Gripping face for one jaw of a small sprue gripper. It must hold warm plastic sprues, 2 to 4 mm thick, without marking them or letting them slip.

- Yearly need: 3,000.
- Seat: a flat metal face 3 mm wide and 13.2 mm long, measured from the jaw's tip, where its two corners are rounded by 0.7 mm.
- Three holes on the seat's centre line, 1.75, 6.75 and 11.75 mm from the tip. Each is 1.2 mm across for the first 0.6 mm, then 2 mm through to the back. Its mouth in the seat has a 0.3 mm chamfer, 1.8 mm across.
- The jaw's back leans 18° to the seat; the jaw is 0.8 mm thick at the tip.
- Room: at most 1.6 mm off the seat, and 0.5 mm beyond the jaw's back.
- Load: 8 N square to the face at its middle, and the drag of a 0.15 kg load shared by two pads.
- The metal is anodised. A worn pad must be replaceable in a workshop.
- 5 to 70 °C.

Silicone is soft, grips plastic and stands the heat, but bonds poorly to anodised metal. So the pad holds itself on mechanically, and face and studs are moulded in one piece.

The face is 13 x 3 mm, which nearly fills the seat, and 1.2 mm thick, inside the 1.6 mm allowed. Its outer edges are rounded by 0.3 mm.

Each of the three studs has a 1.2 mm neck, 0.6 mm long, that matches the narrow part of its hole. Behind it a 2 mm head, as wide as the hole there, bears on a ledge 0.4 mm wide all round. The head tapers toward its free end, so that it squeezes through the neck hole. Each stud is moulded with a thin tail, which is also its gate; the fitter pulls the head home by it and cuts it off. Without it the stud's end, 1.6 mm across, would stop at the 1.2 mm neck hole with nothing to pull it by. The tail is 1.1 mm across, to pass that hole, and 9 mm long: the jaw is up to 4.6 mm thick at the holes, which leaves about 4 mm behind it to grip. The model shows the pad as moulded, with its tails.

With the tails cut off, the studs end 0.25 mm proud of the sloping back, so each has its own length. Cutting the necks at the seat frees a worn pad, and the heads are then pushed out through the back.

The model, in build123d:

```python
"""Pad, as moulded. Three studs are drawn through the jaw by their tails until their heads snap in behind the necks, and the tails are then cut off just proud of its tapered back.

The origin lies on the jaw's tapered back, where the taper ends, 18.47 mm from the jaw's tip along the seat.
x points out of that back, square to it, and y runs along it away from the tip, so the seat lies at 18 degrees to y.
SEAT_X, BACK_X, TIP_Y, KNEE_Y and STUD_YS are measured from the jaw's pivot, along and square to the seat.
"""

from math import radians, tan
from build123d import *

JAW_T = 3
SEAT_X = -3.3
BACK_X = 3.5
TIP_Y = -17.8
TIP_W = 0.8
TIP_R = 0.7
TAPER = 18
KNEE_Y = TIP_Y + (BACK_X - SEAT_X - TIP_W) / tan(radians(TAPER))
PAD_T = 1.2
PAD_L = 13
PAD_EDGE_R = 0.3
STUDS = 3
STUD_PITCH = 5
STUD_FROM_TIP = 1.75
STUD_D = 1.6
STUD_END_R = 0.15
STUD_PROUD = 0.25
STUD_HOLE_D = 2
NECK_D = 1.2  # root of a stud, and its hole in the pad seat
NECK_L = 0.6
BARB_D = STUD_HOLE_D  # a head that fills the counterbore, with a ledge of 0.4 all round
BARB_L = 0.4
BARB_LEAD = 0.5
PULL_D = 1.1  # tail moulded on each stud, by which it is drawn through its neck, and which is then cut off
PULL_L = 9  # from the stud's end
STUD_YS = [TIP_Y + STUD_FROM_TIP + k * STUD_PITCH for k in range(STUDS)]
ON_BACK = Location((BACK_X, KNEE_Y, 0), (0, 0, -TAPER))  # the pad's origin in its jaw: where the taper of the jaw's back ends, with x square to the tapered back
PAD_SEAT = Plane(ON_BACK.inverse() * Plane.YZ.offset(SEAT_X).location)

cut = Plane.YZ.offset(STUD_PROUD)
studs = [(y, 0) for y in STUD_YS]
on_base = (Align.CENTER, Align.CENTER, Align.MIN)
with BuildPart() as pad:
    with BuildSketch(PAD_SEAT):
        with Locations((TIP_Y + PAD_L / 2, 0)):
            RectangleRounded(PAD_L, JAW_T, TIP_R)
    extrude(amount=-PAD_T)
    fillet(pad.faces().sort_by(Axis(PAD_SEAT.origin, PAD_SEAT.z_dir))[0].edges(), PAD_EDGE_R)

    # Necks
    with BuildSketch(PAD_SEAT):
        with Locations(studs):
            Circle(NECK_D / 2)
    extrude(amount=NECK_L)

    # Studs
    with BuildSketch(PAD_SEAT.offset(NECK_L)):
        with Locations(studs):
            Circle(STUD_D / 2)
    extrude(amount=BACK_X - SEAT_X)
    split(bisect_by=cut, keep=Keep.BOTTOM)
    fillet(pad.faces().filter_by(cut).edges(), STUD_END_R)

    # Heads
    with Locations(PAD_SEAT.offset(NECK_L)):
        with Locations(studs):
            Cylinder(BARB_D / 2, BARB_L, align=on_base)
            with Locations((0, 0, BARB_L)):
                Cone(BARB_D / 2, STUD_D / 2 - STUD_END_R, BARB_LEAD, align=on_base)
    split(bisect_by=cut, keep=Keep.BOTTOM)

    # Tails, rooted inside the studs; their ends slope as the studs' do, so all are equally long
    with BuildSketch(PAD_SEAT.offset(NECK_L)):
        with Locations(studs):
            Circle(PULL_D / 2)
    extrude(amount=BACK_X - SEAT_X + PULL_L)
    split(bisect_by=cut.offset(PULL_L * PAD_SEAT.z_dir.X), keep=Keep.BOTTOM)

result = pad.part
```
